Design the lid of a small worm gearbox and its motor, inside a window cleaning robot. The datum is the output axle where it crosses the joint face, x along the motor, z out of the box. The box has a round room of 12.8 mm radius about the axle, whose 3 mm end stands at z 6.7 and needs holding; a worm wheel turns on it, its hub ending at z 2.85. The worm lies in the joint face at y 13, with a 7 x 3 mm ball bearing from x 10 to 13 taking 20 N either way, and a 27.7 mm motor from x -16 to -54; the motor's plug enters from behind at x -62, 13.8 wide, between z 6 and 10.5. Screws of 2.2 mm go in at (19.8, 13), (-22, -5.7) and (-66.5, 19). The robot's floor lies at y -15, so the lid must stay above y -14. It's damp and greasy there; 60,000 a year.

The lid holds one end of the axle, so its position sets how deep worm and wheel mesh. Screws in clearance holes can't place it well enough. A spigot 2 mm long does, entering the round room with about 0.02 mm a side; the half bearing seat then stops the lid from turning.

I mould it in PC-ABS, stable in the damp, with walls about 1.6 mm thick. The axle stands in a blind 3.1 mm seat that holds its last 3.7 mm. Round the seat a small pad comes down to z 3, leaving the wheel's hub 0.15 mm of end play.

Over the motor the lid is a half tube that follows the can with 0.1 mm to spare. The bearing's other half seat has shoulders that touch only its outer ring, so thrust goes into lid and box alike. Three ears take the screws, and a window at the back lets the plug in with the lid already on.

CAD program (FreeCAD, mm):

```python
"""Motor cover. A spigot centres it, and with it the axle's seat, in the gearbox; the worm's bearing clocks it. The joint face, z 0 in the brief, lies at z = WORM_Z = 27.3 here; x and y are the brief's."""

import math
import FreeCAD as App
import Part
from FreeCAD import Vector

THIN = 1.6
RIB = 1.2
DRAFT, FINE = 1, 0.6  # degrees; fine on the spigot
BIG, SMALL = 2.9, 2.2  # thread-forming screws
CLEAR = {BIG: 3.2, SMALL: 2.5}
BOSS = {BIG: 6.4, SMALL: 5}
LEAD_IN = 0.3
BODY = 245
AXLE_D = 3
HUB_D = 7
HOOD_FOOT = -14
DRIVE_AXLE_L = 50
AXLE_START = -16
SEAT = 0.1
MODULE = 0.5
WORM_WHEEL = 40
WORM_D = 6
WORM_Y, WORM_Z = (MODULE * WORM_WHEEL + WORM_D) / 2, 27.3
GEARBOX_R, GEARBOX_END_X, GEARBOX_TOP_Y, CAP_Z, SPIGOT_H = 14.4, 10, 19, WORM_Z + 4, 2
BEARING = (3, 7, 3)
BEARING_X = GEARBOX_END_X
WORM_END_X = 14.6
BEARING_ROOM = 5.8
MOTOR_D = 27.7
MOTOR_BOX_X = (-63.6, -9.5)
MOTOR_BOX_R = 15.75
ENCODER_X = -56
ENCODER_SOCKET = (6, 10.5, 13.8, 5.6)  # from and to beside the shaft, width, height
COVER_SCREWS = [(19.8, WORM_Y), (-22, -5.7), (-66.5, 19)]


def lean(height, draft=DRAFT):
    return abs(height) * math.tan(math.radians(draft))


def span(x0, x1, y0, y1, z, r=0):
    """Outline of a rectangle at height z, with round corners if r is given."""
    if not r:
        return Part.makePolygon([Vector(x0, y0, z), Vector(x1, y0, z), Vector(x1, y1, z), Vector(x0, y1, z), Vector(x0, y0, z)])
    centres = [(x1 - r, y1 - r), (x0 + r, y1 - r), (x0 + r, y0 + r), (x1 - r, y0 + r)]
    arcs = [Part.makeCircle(r, Vector(x, y, z), Vector(0, 0, 1), 90 * i, 90 * i + 90) for i, (x, y) in enumerate(centres)]
    edges = []
    for arc, following in zip(arcs, arcs[1:] + arcs[:1]):
        start = arc.valueAt(arc.LastParameter)
        end = following.valueAt(following.FirstParameter)
        edges += [arc, Part.makeLine(start, end)]
    return Part.Wire(edges)


def pull(x0, x1, y0, y1, z0, z1, r=0):
    """A rectangular block from z0 to z1; it narrows toward z1 by the draft."""
    d = lean(z1 - z0)
    foot = span(x0, x1, y0, y1, z0, r)
    head = span(x0 + d, x1 - d, y0 + d, y1 - d, z1, r - d if r else 0)
    return Part.makeLoft([foot, head], True, True)


def gear_room(wall, z1):
    """The room for worm wheel and worm up to z1, grown by a wall."""
    r = GEARBOX_R - THIN + wall
    height = z1 - WORM_Z
    room = Part.makeCone(r, r - lean(height), height, Vector(0, 0, WORM_Z))
    room = room.fuse(pull(MOTOR_BOX_X[1] - THIN - 1, GEARBOX_END_X - THIN + wall, 0, GEARBOX_TOP_Y - THIN + wall, WORM_Z, z1))
    room = room.common(pull(-2 * r, 2 * r, HOOD_FOOT + 0.15, 2 * r, WORM_Z, z1))
    return room.removeSplitter()


def bearing_house():
    r = BEARING[1] / 2 + THIN
    return pull(BEARING_X - THIN - 1, WORM_END_X + 0.6 + THIN, WORM_Y - r, WORM_Y + r, WORM_Z, CAP_Z + THIN, 0.6)


def along_worm(d, x0, x1):
    """A cylinder on the worm's axis, from x0 to x1."""
    return Part.makeCylinder(d / 2, x1 - x0, Vector(x0, WORM_Y, WORM_Z), Vector(1, 0, 0))


def bearing_room():
    """Half of it lies in the box and half in the cover; its shoulders touch the outer ring only."""
    room = along_worm(BEARING_ROOM, 0, WORM_END_X + 0.6)
    return room.fuse(along_worm(BEARING[1] + 0.02, BEARING_X - 0.02, BEARING_X + BEARING[2] + 0.02))


def cover_ear(x, y, dx, dy):
    """An ear round a screw, drawn out to the gearbox's wall by dx, dy."""
    r = (BOSS[SMALL] + 0.2) / 2
    p = Vector(x, y, WORM_Z)
    q = p + Vector(dx, dy, 0)
    along = Vector(dx, dy, 0).normalize() * r
    side = Vector(-along.y, along.x, 0)
    outline = Part.Wire([
        Part.Arc(p + side, p - along, p - side).toShape(),
        Part.makeLine(p - side, q - side),
        Part.Arc(q - side, q + along, q + side).toShape(),
        Part.makeLine(q + side, p + side),
    ])
    return Part.Face(outline).extrude(Vector(0, 0, THIN))


def motor_tube(wall):
    """The cover's round back over the motor, or with no wall the room under it."""
    block = pull(MOTOR_BOX_X[0] + THIN - wall, MOTOR_BOX_X[1] - THIN + wall, -WORM_Y, 3 * WORM_Y, WORM_Z, WORM_Z + MOTOR_D)
    r = MOTOR_BOX_R - 0.15 if wall else MOTOR_D / 2 + 0.1
    return block.common(along_worm(2 * r, -BODY / 2, BODY / 2))


def make_spigot():
    """Part of a ring, drafted down to its end and chamfered there."""
    outer, inner = bore + 0.02, bore - RIB
    end = WORM_Z - SPIGOT_H
    height = CAP_Z - end
    d1 = lean(height - LEAD_IN, FINE)
    d2 = lean(height, FINE) + LEAD_IN
    section = [
        Vector(inner, 0, CAP_Z),
        Vector(outer, 0, CAP_Z),
        Vector(outer - d1, 0, end + LEAD_IN),
        Vector(outer - d2, 0, end),
        Vector(inner + d2, 0, end),
        Vector(inner + d1, 0, end + LEAD_IN),
    ]
    ring = Part.Face(Part.makePolygon(section + section[:1])).revolve(Vector(0, 0, 0), Vector(0, 0, 1), 360)
    sides = []
    for x, y in ((0, 6.5), (-GEARBOX_R, -2.5)):
        side = [
            Vector(x, -GEARBOX_R, CAP_Z),
            Vector(x, y, CAP_Z),
            Vector(x, y - d1, end + LEAD_IN),
            Vector(x, y - d2, end),
            Vector(x, -GEARBOX_R, end),
        ]
        sides.append(Part.Face(Part.makePolygon(side + side[:1])).extrude(Vector(GEARBOX_R, 0, 0)))
    return ring.common(sides[0].fuse(sides[1]).removeSplitter())


shaft_end, bore = AXLE_START + DRIVE_AXLE_L, GEARBOX_R - THIN

cover = gear_room(THIN - 0.1, CAP_Z + THIN)
ears = [cover_ear(x, y, dx, dy) for (x, y), (dx, dy) in zip(COVER_SCREWS, [(-2.4, 0), (0, 2.4), (2.4, 0)])]
cover = cover.multiFuse([bearing_house(), motor_tube(THIN)] + ears).removeSplitter()
cover = cover.cut(gear_room(0, CAP_Z))
cover = cover.cut(motor_tube(0))
cover = cover.fuse(make_spigot()).removeSplitter()

hub = Part.makeCylinder(HUB_D / 2, 1, Vector(0, 0, CAP_Z - 1))  # the worm wheel runs against it
seat_h = shaft_end + 1.8 - CAP_Z - THIN
seat_r = (HUB_D - 1) / 2
seat = Part.makeCone(seat_r + lean(seat_h), seat_r, seat_h, Vector(0, 0, CAP_Z + THIN))
cover = cover.multiFuse([hub, seat]).removeSplitter()

axle_r = (AXLE_D + SEAT) / 2
cover = cover.cut(Part.makeCylinder(axle_r, shaft_end + 0.3 - CAP_Z + 1, Vector(0, 0, CAP_Z - 1)))
cover = cover.cut(Part.makeCone(axle_r + LEAD_IN, axle_r, LEAD_IN, Vector(0, 0, CAP_Z - 1)))
for x, y in COVER_SCREWS:
    cover = cover.cut(Part.makeCylinder(CLEAR[SMALL] / 2, THIN, Vector(x, y, WORM_Z)))

window = pull(MOTOR_BOX_X[0] - 2, ENCODER_X - 2, WORM_Y - 7.7, WORM_Y + 7.7, WORM_Z + MOTOR_D, WORM_Z + ENCODER_SOCKET[0] - 0.6, 1)  # window for the motor's plug
cover = cover.cut(window)
cover = cover.cut(bearing_room())

result = cover.removeSplitter()
Part.show(result)
```
